When a guest lets go of an unlocked lamp head, 20 N drops up to 102 mm inside the stem. This part closes the pole's lower end and has to slow that fall.

- The pole has an M10 × 1 thread, 18 mm deep, and is hollow above it.
- A plastic sleeve round the pole has a 2 mm floor with a 10.5 mm hole. This part clamps the floor against the pole's end and carries 40 N through it when the lamp is lifted.
- The stem's bore is 15 mm and closed below, so air is trapped there. The sleeve keeps the pole central within 0.075 mm.
- An O-ring, 11.5 mm inside with a 2 mm cord, is available for drag.
- At the bottom it lands on a 12 mm rubber pad.
- The head below the sleeve may be 10 mm high at most, since it takes travel.
- 1,500 a year.

Two brakes share the work: an O-ring rubbing in the stem and air squeezed through a small hole. The groove is 11.6 mm across and 2.6 mm wide. In the 15 mm bore it leaves 1.7 mm for the 2 mm cord, a squeeze of 15 %. The drag still has to be tested.

Air leaves through a 0.4 mm bleed hole. It is only about 2 mm long, because a 5 mm bore comes down from the top to meet it, so the small drill has little to cut. 20 N on the bore's 177 mm² makes 0.113 MPa, which would drive the air out of a 1 mm hole so fast that the head would sink at about 0.7 m/s, half the 1.4 m/s of a free fall. A 0.4 mm hole has 0.16 of that area, for about 0.1 m/s. The trapped air gives like a spring at first: from the top, the head drops about half of the 102 mm before the air carries it, so the O-ring's drag is needed as well.

The head is 14.6 mm across, so it cannot touch the stem, and 6 mm high to save travel. Its shoulder holds the sleeve's floor. The M10 × 1 shank is 14 mm long; a 2 mm relief at its root lies within that floor, and 12 mm reach into the pole. It is turned from free-cutting brass bar, and the bleed hole and two spanner holes are drilled in a jig. A smooth round head would give no tool a hold, so the plug could not be tightened properly on the sleeve's floor. The two 2 mm holes in its underside, 8 mm apart and 2.5 mm deep, take a pin spanner and leave 0.8 mm of brass beside the groove.

The part in CadQuery (millimetres):

```python
"""Stop plug. Carries the sleeve; its O-ring drags in the stem, and the air that must pass the bleed hole brakes a loose head"""

from math import radians, tan
import cadquery as cq

RELIEF_W = 2
RELIEF_DEPTH = 0.7
STOP_D, STOP_H, STOP_THREAD, STOP_BORE, BLEED_D, BLEED_L = 14.6, 6, 14, 5, 0.4, 2
SPANNER_D, SPANNER_APART, SPANNER_DEPTH = 2, 8, 2.5  # holes for a pin spanner in the underside
GROOVE_D = 11.6
GROOVE_W = 2.6
LAMP_D = 10


def drill_point(d, angle=118):
    """Height of the cone that a drill leaves."""
    return d / 2 / tan(radians(angle / 2))


top = STOP_H + STOP_THREAD
plug = (
    cq.Workplane("XZ")
    .polyline([
        (BLEED_D / 2, 0),
        (STOP_D / 2, 0),
        (STOP_D / 2, (STOP_H - GROOVE_W) / 2),
        (GROOVE_D / 2, (STOP_H - GROOVE_W) / 2),
        (GROOVE_D / 2, (STOP_H + GROOVE_W) / 2),
        (STOP_D / 2, (STOP_H + GROOVE_W) / 2),
        (STOP_D / 2, STOP_H),
        (LAMP_D / 2 - RELIEF_DEPTH, STOP_H),
        (LAMP_D / 2 - RELIEF_DEPTH, STOP_H + RELIEF_W),
        (LAMP_D / 2, STOP_H + RELIEF_W),
        (LAMP_D / 2, top - RELIEF_DEPTH),
        (LAMP_D / 2 - RELIEF_DEPTH, top),
        (STOP_BORE / 2, top),
        (STOP_BORE / 2, BLEED_L + drill_point(STOP_BORE)),
        (BLEED_D / 2, BLEED_L + drill_point(BLEED_D)),
    ])
    .close()
    .revolve(360, (0, 0), (0, 1))
    .faces("<Z").workplane()
    .pushPoints([(SPANNER_APART / 2, 0), (-SPANNER_APART / 2, 0)])
    .hole(SPANNER_D, SPANNER_DEPTH)
)

result = plug
```
